- Holds the foot of a removable mast on a small unmanned boat.
- Datum: the deck's top face, on the mast's axis.
- The mast is 13 mm in diameter at its foot, which stands 20 mm above the datum.
- The deck is 3.04 mm thick and has an 18.6 mm hole. Against its underside lies a 12 mm aluminium block with a reamed 16 mm hole; the block takes the load.
- A 21 mm round post stands 20 mm ahead of the axis.
- The wind pulls with 5 N, 1,328 mm above the deck, and with 29 N just before the boat capsizes.
- Rain and salt spray must not collect inside.
- Make 100 a year.

The post ahead leaves 20 - 10.5 = 9.5 mm from the mast's axis, so the outside is 18 mm. A 13.2 mm bore for the mast leaves a 2.4 mm wall. At 29 N the moment at the bore's floor is about 38 N m, which gives 93 MPa in that wall. The spigot below sees about the same. 6061-T6 yields near 240 MPa.

Below the deck it steps down to a 16.06 mm spigot, 11.5 mm long, pressed 0.06 mm tight into the block until the shoulder seats. There is no thread to work loose as the mast sways, and the deck's hole carries nothing.

The bore is 44 mm deep, with a chamfered mouth. An M3 set screw, 24 mm below the rim, keeps the mast in. A 5 mm hole runs down through the spigot as a drain. It is turned from both ends and anodised, with the spigot masked to keep its fit.

CAD program (FreeCAD, mm):

```python
"""Mast socket. It passes through the deck, and its shoulder seats on the doubler."""

import FreeCAD as App
import Part
from FreeCAD import Vector

STARBOARD = Vector(0, -1, 0)
LEAD_IN = 0.4  # chamfer at the mouth of a bore
DECK_T = 3.04
MAST_PLAY = 0.2
LOWER_D = 13
SOCKET_D, SOCKET_H, SOCKET_FLOOR, SOCKET_SCREW_Z = 18, 64, 20, 40
STEP_D, STEP_FIT, STEP_L, STEP_DRAIN = 16, 0.06, 11.5, 5  # the socket's spigot, pressed into the doubler


def turned(points):
    """A solid of revolution about z from (radius, z) corners."""
    corners = [Vector(x, 0, z) for x, z in points]
    face = Part.Face(Part.makePolygon(corners + corners[:1]))
    return face.revolve(Vector(0, 0, 0), Vector(0, 0, 1), 360)


def rod(d, start, way, length):
    """A round bar, or the hole that it leaves."""
    return Part.makeCylinder(d / 2, length, start, way)


r, bore, spigot, end = SOCKET_D / 2, (LOWER_D + MAST_PLAY) / 2, (STEP_D + STEP_FIT) / 2, -DECK_T - STEP_L
socket = turned([(STEP_DRAIN / 2, end), (spigot - 0.5, end), (spigot, end + 0.5), (spigot, -DECK_T), (r, -DECK_T), (r, SOCKET_H - 0.5), (r - 0.5, SOCKET_H),
                 (bore + LEAD_IN, SOCKET_H), (bore, SOCKET_H - LEAD_IN), (bore, SOCKET_FLOOR), (STEP_DRAIN / 2, SOCKET_FLOOR)])
socket = socket.cut(rod(3, Vector(0, 0, SOCKET_SCREW_Z), STARBOARD, r))

result = socket
Part.show(result)
```
